A bundle of motor leads, 15 mm thick, rises out of a welding robot's waist along the joint's axis and has to be held there, so that it twists evenly below that point. I need the bracket. Origin: the waist axis, at the turret's top face.

A cushioned clip holds the bundle on the axis at z 110. It seats on a face at x 9.5 that looks toward −x, with its M4 screw at y −15.5. The turret has M4 threads at (−36, −35) and (−36, −17). The leads leave a plastic mouth 40 mm across that reaches z 10, and they need a free way up to the clip. A sheet hood closes the space at x −46 and y −68. Behind the clip stands a cast lug of the turret, from x 16 on.

The bracket turns with the turret. Reckon with a tug of 50 N at the clip. It lives under the hood, fairly dry. 300 a year.

A bent strip reaches from the turret to the axis in one piece: 4 mm DC01, laser-cut, bent, tapped and zinc-plated. At 300 a year it needs no tooling of its own.

The strip is 32 mm wide and runs from y −10 to −42, beside the axis. That leaves 2.5 mm to the 15 mm bundle, and the clip's screw can be reached past the leads. It stands up 50 mm behind the mouth, slopes forward over the next 40 mm, and ends in an upright tab whose face is at x 9.5. The tab's back, at x 13.5, stays 2.5 mm clear of the turret's lug.

A 50 N tug about 106 mm above the foot gives 5.3 N m. Over the strip's 85 mm³ that is 62 MPa, well within DC01.

The clip's M4 thread is cut straight into the 4 mm sheet, nearly six turns. The foot ends at x −44, 2 mm inside the hood.

CAD program (CadQuery, mm):

```python
"""Harness post, drawn lying down: x is the brief's x, y is the brief's z plus 325, and z is the brief's y with its sign changed."""

import math
import cadquery as cq

CLEARANCE = {3: 3.4, 4: 4.5, 5: 5.5, 6: 6.6, 8: 9, 10: 11, 12: 13.5, 16: 18}
PLATTER_TOP = 325
POST_CLIP = 435
WAIST_BUNDLE = 15
BRACKET_MID, BRACKET_W = 26, 32  # the strip passes beside the waist axis, so that the clip's screw can be reached past the leads

POST_SCREWS = [(-36, BRACKET_MID + z) for z in (-9, 9)]
CLIP_FACE, CLIP_SCREW, BRACKET_T = WAIST_BUNDLE / 2 + 2, WAIST_BUNDLE / 2 + 8, 4
CLIP_BACK = CLIP_FACE + BRACKET_T
BEND_R = 4

# The path of one face of the bent sheet, and the other face on its left
near = [(-44, PLATTER_TOP), (-21, PLATTER_TOP), (-21, POST_CLIP - 60), (CLIP_BACK, POST_CLIP - 20), (CLIP_BACK, POST_CLIP + 8)]
lean = math.atan2(near[3][0] - near[2][0], near[3][1] - near[2][1])
rise = BRACKET_T * math.tan(lean / 2)
far = [
    (-44, PLATTER_TOP + BRACKET_T),
    (-21 - BRACKET_T, PLATTER_TOP + BRACKET_T),
    (-21 - BRACKET_T, POST_CLIP - 60 + rise),
    (CLIP_FACE, POST_CLIP - 20 + rise),
    (CLIP_FACE, POST_CLIP + 8),
]

post = (
    cq.Workplane("XY", origin=(0, 0, BRACKET_MID - BRACKET_W / 2))
    .polyline(near + far[::-1])
    .close()
    .extrude(BRACKET_W)
)

# Bends: inside and outside radii
inside, outside = (far[1], near[2], far[3]), (near[1], far[2], near[3])
for corners, radius in ((inside, BEND_R), (outside, BEND_R + BRACKET_T)):
    for x, y in corners:
        post = (
            post.edges("|Z")
            .edges(cq.selectors.NearestToPointSelector((x, y, BRACKET_MID)))
            .fillet(radius)
        )

# M4 thread for the clip, through the sheet
clip_thread = (
    cq.Workplane("YZ", origin=(CLIP_FACE, 0, 0))
    .center(POST_CLIP, CLIP_SCREW)
    .circle(4 / 2)
    .extrude(6)
)

# Clearance holes for the post's screws
screw_holes = (
    cq.Workplane("XZ", origin=(0, PLATTER_TOP, 0))
    .pushPoints(POST_SCREWS)
    .circle(CLEARANCE[4] / 2)
    .extrude(-BRACKET_T)
)

result = post.cut(clip_thread).cut(screw_holes)
```
